To focus our hardness tester, the operator turns four spokes round an upright lifting screw. Your part is the hub that joins them to the lifting nut. Take heights from the top face of the thrust bearing on which the hub rests.

The bronze nut has a knurled seat, 45.06 mm in diameter, from 0.5 to 11 mm; it ends at 12. The hub turns the nut with about 0.2 N m and holds it up against 80 N. The 38 mm screw passes through and rises above.

The bearing's upper washer is 64.8 mm across and turns with the hub. Round it stands a fixed guide, 74 mm outside and 66 inside, whose rim ends at -0.5. Dirt must not fall into that mouth.

The spokes are 9 mm thick, with M6 studs 7.5 long. They lie level at height 7, 90° apart, with their shoulders 35.5 mm from the axis. The stage comes down to 29 mm.

Hands touch the hub daily. 400 a year.

This hub is a thick ring that grips the nut, sits on the bearing and covers it. Hollow bar of free-cutting steel is already close to that shape. It is turned, and the spoke holes are indexed on the mill. Blackening, with a little oil, protects it from hands.

The outside is 73 mm, so the hub overlaps the guide's 66 mm mouth by 3.5 mm all round and shields the bearing. It runs 0.5 mm above the guide's rim.

The bore is 45 mm for 12 mm of height, which gives a 0.06 mm press on the knurled seat. The 80 N load shears that seat with only 80 / (π x 45 x 10.5) = 0.05 MPa. A 2 mm lip above stops the nut when it is pressed in, and its 39 mm hole clears the screw.

With the lip the hub is 14 mm thick, which centres the spokes at height 7. Each has a flat seat of 9.5 mm and an M6 thread 8.5 mm deep. The drilled hole ends 3 mm short of the bore.

The model, in OpenSCAD:

```openscad
// Handwheel.

$fn = 192;
eps = 0.01;

LIFT_D = 38;
HUB_D = 73;
WHEEL_Z = 184;
WHEEL_T = 14;
SPOKE_D = 9;
SPOKE_SEAT = 35.5;
SPOKE_STUD = 7.5;
SPOKE_ANGLES = [0, 90, 180, 270];
SPOKE_PITCH = 1;
THRUST_BORE = 45;
NUT_Z = 178;
NUT_L = 18;

lip = NUT_Z + NUT_L - WHEEL_Z;

// Blind thread along +z, drilled a pitch and a half deeper.
module tapped(d, depth, pitch) {
    translate([0, 0, -eps])
        cylinder(d = d, h = depth + eps);
    cylinder(d = d - pitch, h = depth + 1.5 * pitch);
}

module rim() {
    rotate_extrude()
        polygon([
            [THRUST_BORE / 2, 0.5],
            [THRUST_BORE / 2 + 0.5, 0],
            [HUB_D / 2 - 0.8, 0],
            [HUB_D / 2, 0.8],
            [HUB_D / 2, WHEEL_T - 1],
            [HUB_D / 2 - 1, WHEEL_T],
            [(LIFT_D + 1) / 2, WHEEL_T],
            [(LIFT_D + 1) / 2, lip],
            [THRUST_BORE / 2, lip]
        ]);
}

// Flat seat and thread for one spoke, on the +x side.
module spoke_hole() {
    translate([SPOKE_SEAT, 0, WHEEL_T / 2]) {
        rotate([0, 90, 0])
            cylinder(d = SPOKE_D + 0.5, h = 2);
        rotate([0, -90, 0])
            tapped(6, SPOKE_STUD + 1, SPOKE_PITCH);
    }
}

difference() {
    rim();
    for (a = SPOKE_ANGLES)
        rotate([0, 0, a])
            spoke_hole();
}
```
